An inductive sensor checks that a robot's leg points straight ahead, and this part, turning with the steering shaft, gives it the edge to see. With Z 0 on the inner ring of the bearing below, a locknut clamps the part through a tab washer at Z 12; the shaft is 30 mm in diameter, with a 5 mm wide key standing 2 mm proud toward +X. The 12 mm sensor looks inward at Z 6 with its face 27 mm from the axis and a range of up to 4 mm, and it lies on the X axis when the leg is straight; a 55 mm bore surrounds everything, the leg turns ±180°, and 160 are needed a year.

The signal must change exactly at straight ahead, so the part is a ring with one half raised. The high half has a radius of 26 mm and passes 1 mm from the sensor. The low half, at 21.5 mm, is 5.5 mm away and out of range. The steps between them lie on the X axis, in line with the key. The high half still clears the surrounding bore by 1.5 mm.

The ring also passes the nut's clamp force to the bearing, so it is solid, 12 mm thick and flat on both faces. Over the keyway about 4 mm of metal remains.

Mild steel gives an inductive sensor its full range, where aluminium would shorten it. The outline is milled from flat bar, the keyway broached, and the ring tumbled and zinc plated.

CAD program (FreeCAD, mm):

```python
"""Home target."""

import math

import FreeCAD as App
import Part
from FreeCAD import Vector

UPPER_BEARING = (30, 55, 17, 13)
UPPER_Z = 583
LOCKNUT_Z = 612
TARGET_Z = UPPER_Z + UPPER_BEARING[2]
TARGET_D = 52
TARGET_KEY = (5, 12)
KEY = {UPPER_BEARING[0]: TARGET_KEY[0]}  # DIN 6885 sections, by shaft


def keyed(d, z0, z1):
    """The bore that takes a shaft with its DIN 6885 key toward +X."""
    key = KEY[d]
    high = 0.5 * key - 0.2
    bore = Part.makeCylinder(d / 2, z1 - z0, Vector(0, 0, z0))
    keyway = Part.makeBox(d / 2 + high, key, z1 - z0, Vector(0, -key / 2, z0))
    return bore.fuse(keyway).removeSplitter()


def make_home_target():
    """A steel ring, keyed to the shaft. The edge of its raised half passes the sensor at straight ahead, and checks the encoder's zero."""
    outer = TARGET_D / 2
    inner = 21.5
    r = 3.5

    # The fillet touches the step at y = 0 and the smaller circle
    turn = math.asin(r / (inner + r))
    x = (inner + r) * math.cos(turn)
    foot = (inner * math.cos(turn), -inner * math.sin(turn))
    middle = (1.5 * math.pi + turn) / 2
    mid = (x + r * math.cos(middle), -r + r * math.sin(middle))

    outline = Part.Wire([
        Part.Arc(Vector(outer, 0, 0), Vector(0, outer, 0), Vector(-outer, 0, 0)).toShape(),
        Part.LineSegment(Vector(-outer, 0, 0), Vector(-x, 0, 0)).toShape(),
        Part.Arc(Vector(-x, 0, 0), Vector(-mid[0], mid[1], 0), Vector(-foot[0], foot[1], 0)).toShape(),
        Part.Arc(Vector(-foot[0], foot[1], 0), Vector(0, -inner, 0), Vector(foot[0], foot[1], 0)).toShape(),
        Part.Arc(Vector(foot[0], foot[1], 0), Vector(mid[0], mid[1], 0), Vector(x, 0, 0)).toShape(),
        Part.LineSegment(Vector(x, 0, 0), Vector(outer, 0, 0)).toShape(),
    ])
    part = Part.Face(outline).extrude(Vector(0, 0, LOCKNUT_Z - TARGET_Z))
    return part.cut(keyed(UPPER_BEARING[0], 0, LOCKNUT_Z - TARGET_Z))


result = make_home_target()
Part.show(result)
```
